- Closes a hand window in the side of a robot's turret against dust and oil mist, and lets one motor's leads out.
- Positions are x forward of the swing axis and z above the robot's foot.
- Window corners: (−192, 352), (−136, 324), (−114, 492) and (−192, 492), rounded by 10 mm.
- Milled seat round it, sunk 2 mm into the cast wall: x = −214 to −94, z = 323 to 525.
- A motor body stands 5 mm in front of the wall from x = −140 to 40, up to z = 494. Screws must be reached while it stays.
- The leads pass a rubber grommet made for a 32 mm hole, with a 40 mm collar.
- No load but a pull on the leads by hand.
- 800 a year.

The seat is 2 mm deep, so a 2 mm sheet lies flush with the wall. DC01 is laser-cut, tumbled to take off the burr, and painted.

The outline follows the window. Its front edge slopes in the same way, and it overlaps the opening by at least 5 mm all round. The 32 mm grommet hole is at (−162, 372), where its whole width lies over the window.

The motor decides where the screws go. Three M4 screws stand along the rear edge at x = −200, and one at the bottom at x = −170, all behind the motor. The fifth is at (−110, 501), just above the motor's body, so a key still reaches it. The long front edge between the last two has no screw, since a driver could not get there. That leaves 180 mm where nothing presses the sheet down, and between dry faces a bow of a few tenths would let oil mist in. So the sheet's back gets a 2 mm bead of oil-resistant silicone sealant all round, between window and screws, each time the cover goes on. The front of the seat lies behind the motor, where a bead cannot be laid well, but sheet and bead are 4 mm together and pass the 5 mm gap. The old bead is scraped off first, and a thin scraper passes the same gap. The bead squeezes flat, so the sheet still lies flush. The holes are 4.5 mm.

The model, in build123d:

```python
"""Turret cover, drawn flat: x is forward of the swing axis, y is the height above the foot, and the face at z = 0 is the outside."""

import math
from collections import namedtuple
from build123d import *

Facing = namedtuple("Facing", "name way level circles rise")
Bolts = namedtuple("Bolts", "name way level spots d length grip")  # way: toward the heads; level: the joint face


def oblong(u0, u1, v0, v1, *radius):
    return [(u0, v0, *radius), (u1, v0, *radius), (u1, v1, *radius), (u0, v1, *radius)]


def pillow(u0, u1, v0, v1, radius):
    """The four corner circles of a rounded rectangle."""
    return oblong(u0 + radius, u1 - radius, v0 + radius, v1 - radius, radius)


CLEARANCE = {3: 3.4, 4: 4.5, 5: 5.5, 6: 6.6, 8: 9, 10: 11, 12: 13.5, 16: 17.5, 20: 22}
STOCK = 3
UPRIGHT_HALF = 42
TURRET_COVER, TURRET_COVER_THICK, COVER_GROMMET = [(-207, 324, 6), (-126, 324, 20), (-101, 508, 8), (-207, 508, 6)], 2, (-162, 372)
TURRET_COVER_SEAT = Facing("Cover seat", "+Y", UPRIGHT_HALF - 2, pillow(-235, -94, 323, 525, 25), STOCK)
TURRET_COVER_SCREWS = Bolts("Turret cover screw", "+Y", TURRET_COVER_SEAT.level, [(-200, 342), (-200, 421), (-200, 501), (-110, 501), (-170, 331)], 4, 8, TURRET_COVER_THICK)
GROMMET_HOLE = 32


def point(axis, level, u, v):
    return Vector({"X": (level, u, v), "Y": (u, level, v), "Z": (u, v, level)}[axis[-1]])


def closed(runs, axis, level):
    """A face from single points and three-point arcs, with straight lines between them."""
    runs = [[point(axis, level, *spot) for spot in run] for run in runs]
    edges = []
    for run, following in zip(runs, runs[1:] + runs[:1]):
        if len(run) == 3:
            edges.append(Edge.make_three_point_arc(*run))
        if (following[0] - run[-1]).length > 1e-6:
            edges.append(Edge.make_line(run[-1], following[0]))
    return Face(Wire(edges))


def outline(corners, axis="Z", level=0):
    """A polygon whose corners are rounded where they name a radius."""
    runs = []
    for before, corner, after in zip(corners[-1:] + corners[:-1], corners, corners[1:] + corners[:1]):
        if len(corner) < 3:
            runs.append([corner])
            continue
        here = Vector(corner[:2])
        back, ahead = (Vector(before[:2]) - here).normalized(), (Vector(after[:2]) - here).normalized()
        half = math.acos(back.dot(ahead)) / 2
        leg, bulge = corner[2] / math.tan(half), corner[2] / math.sin(half) - corner[2]
        runs.append([(p.X, p.Y) for p in (here + back * leg, here + (back + ahead).normalized() * bulge, here + ahead * leg)])
    return closed(runs, axis, level)


def pierced(shape, holes, windows=()):
    """A flat blank, from corners or a face, with round holes, listed as (spots, diameter), and windows."""
    with BuildSketch() as blank:
        add(shape if isinstance(shape, Face) else outline(shape))
        for spots, d in holes:
            with Locations(spots):
                Circle(d / 2, mode=Mode.SUBTRACT)
        for window in windows:
            add(outline(window), mode=Mode.SUBTRACT)
    return blank.sketch


TURRET_COVER_HOLES = [(TURRET_COVER_SCREWS.spots, CLEARANCE[TURRET_COVER_SCREWS.d]), ([COVER_GROMMET], GROMMET_HOLE)]

with BuildPart() as cover:
    extrude(pierced(TURRET_COVER, TURRET_COVER_HOLES), TURRET_COVER_THICK)  # the back gets a bead of sealant at each fitting, between window and screws

result = cover.part
```
